The face side of a white, rounded robot head is needed, 20 a year. With z from the table, the pan axis at x, y 0 and the front toward -y (mm), it mounts on a bracket whose front face is y -28, by M3 screws from behind at x ±80, z 269 and 293. It clears a display 121 x 76 centred at z 295, whose screen lies at y -37. A dark visor, 180 wide, 1.2 thick and spanning z 251.5 to 347.5, lies flush in it. The rear half joins at y 16 by M3 screws from behind at (±84, 254) and (±52, 342). The head tilts 10 degrees each way about an axis at y -10, z 267, over a torso that ends at z 218. A fixed neck 50 across, with leads, enters from below.

A domed shell with bosses on its inside suits powder printing in PA12, sanded and painted white; no mould is worth making for 20. The wall is 2.4 mm.

The visor lies in a rebate 1.3 mm deep with 0.3 mm of play around it, glued to a ledge 2.5 mm wide. The window inside the ledge shows the display but for the upper corners of its outline. At the seam, a tongue 1.1 mm thick and 2.5 mm long enters the rear half and hides the gap.

All eight screws arrive from behind, so the bosses hold heat-set M3 inserts in holes 8 mm deep. Each boss is 9 mm wide and runs outward into the wall, which supports it.

The underside is at z 230. When the head nods by 10 degrees its front edge sinks to about 224, still 6 mm above the torso. The neck opening is 84 mm across, because tilting shifts it by 6 mm and the leads need room beside the neck.

The model, in CadQuery:

```python
"""Helmet front."""

import math
import cadquery as cq

WALL, LAP, LAP_GAP, LAP_LENGTH = 2.4, 1.3, 0.3, 2.5  # printed shells and their half-lap seams
PLAY = 0.3  # round an inlaid cover
INSERT_D = 4
INSERT_HOLE = 8
BOSS_D = 9
LEDGE = 2.5
HELMET_PROFILE = [(65, 230), (87, 233.5), (99, 256), (94, 290), (80, 325), (52.5, 361), (3, 372)]  # half width, height
HELMET_FORM = dict(front=0.71, back=0.97, middle=-8.5, fullness=2.8, dome=(290, 135), ends=((1, 0.05), (-1, 0.01)), rows=32)
HELMET_SPLIT, HELMET_NECK = 16, 84
NAPE_Y, NAPE_RISE = 20, 7  # the underside rises behind, so that the head can look up
HELMET_SCREWS = [(-84, 254), (84, 254), (-52, 342), (52, 342)]
VISOR = [(0, 347.5), (30, 344), (60, 329), (76, 312), (86, 292), (90, 271), (88, 261), (80, 257), (45, 253), (0, 251.5)]
VISOR_DEPTH = -30
CARRIER_Y = -28
CARRIER_PITCH, CARRIER_Z = (160, 24), 281
FAR = 400


def grid(pitch_x, pitch_y, x=0, y=0):
    return [(x + i * pitch_x / 2, y + j * pitch_y / 2) for i in (-1, 1) for j in (-1, 1)]


def polar(r, angle):
    return (r * math.cos(math.radians(angle)), r * math.sin(math.radians(angle)))


def facing(y):
    """The upright plane at y, seen from the front: it extrudes toward the front."""
    return cq.Workplane("XZ", origin=(0, y, 0))


def mirrored(points):
    return [(-x, y) for x, y in reversed(points) if x]


def egg(profile, wall, front, back, middle, fullness, dome, ends, rows):
    """A smooth body lofted through level sections; profile gives their half width and height, front and back their depth
    as a share of it, fullness their shape (2 is an ellipse), dome the height at which the front bulges most and how far it
    takes to fall away. With a wall it is the room inside."""
    side = cq.Edge.makeSpline(
        [cq.Vector(*p) for p in profile], tangents=[cq.Vector(*t).normalized() for t in ends], scale=False
    )
    sections = []
    for k in range(rows + 1):
        point, slope = side.positionAt(k / rows), side.tangentAt(k / rows)
        inset, height = wall * slope.y, point.y + wall * slope.x
        outline = []
        for angle in range(90, 450, 10):
            x, y = polar(1, angle)
            r = (abs(x) ** fullness + abs(y) ** fullness) ** (-1 / fullness)
            depth = point.x * (back if y > 0 else front * (1 - ((point.y - dome[0]) / dome[1]) ** 2))
            outline.append(cq.Vector(r * x * (point.x - inset), middle + r * y * (depth - inset), height))
        edge = cq.Edge.makeSpline(outline, periodic=True, parameters=list(range(len(outline) + 1)))
        sections.append(cq.Wire.assembleEdges([edge]))
    return cq.Workplane(obj=cq.Solid.makeLoft(sections))


def slab(y0, y1):
    """All that lies between two upright planes."""
    return cq.Workplane("XY").box(2 * FAR, y1 - y0, 2 * FAR, centered=False).translate((-FAR, y0, -FAR / 2))


def helmet_body(wall):
    return egg(HELMET_PROFILE, wall, **HELMET_FORM)


def visor_prism(grow):
    return (
        facing(VISOR_DEPTH)
        .spline(VISOR + mirrored(VISOR), periodic=True, makeWire=True)
        .offset2D(grow)
        .extrude(FAR / 4)
    )


NAPE = cq.Plane(
    origin=(0, NAPE_Y, HELMET_PROFILE[0][1]),
    xDir=(1, 0, 0),
    normal=(0, -math.sin(math.radians(NAPE_RISE)), math.cos(math.radians(NAPE_RISE))),
)


def above_nape(height):
    """All that lies higher than this over the sloping underside."""
    return cq.Workplane(NAPE).workplane(offset=height).rect(2 * FAR, 2 * FAR).extrude(FAR)


def helmet_shell():
    outside = helmet_body(0).intersect(above_nape(0))
    inside = helmet_body(WALL).intersect(above_nape(WALL))
    neck = (
        cq.Workplane("XY", origin=(0, 0, HELMET_PROFILE[0][1]))
        .circle(HELMET_NECK / 2)
        .extrude(3 * WALL, both=True)
    )
    return outside.cut(inside).cut(neck)


def pad_row(y, screws):
    return (
        facing(y)
        .pushPoints([(x + math.copysign(15, x), z) for x, z in screws])
        .slot2D(30 + BOSS_D, BOSS_D)
        .extrude(INSERT_HOLE + 1.5)
    )


CARRIER_SCREWS = grid(*CARRIER_PITCH, 0, CARRIER_Z)

pads = (
    pad_row(CARRIER_Y, CARRIER_SCREWS)
    .union(pad_row(HELMET_SPLIT, HELMET_SCREWS))
    .intersect(helmet_body(WALL - LAP_GAP))
)

lap_body = helmet_body(LAP)
front = (
    helmet_shell()
    .intersect(slab(-FAR, HELMET_SPLIT + LAP_LENGTH))
    .cut(slab(HELMET_SPLIT, FAR).cut(lap_body))
    .cut(visor_prism(PLAY).cut(lap_body))
    .cut(visor_prism(-LEDGE))
    .union(pads)
)
for y, spots in ((CARRIER_Y, CARRIER_SCREWS), (HELMET_SPLIT, HELMET_SCREWS)):
    front = front.cut(facing(y).pushPoints(spots).circle(INSERT_D / 2).extrude(INSERT_HOLE, both=True))

result = front
```
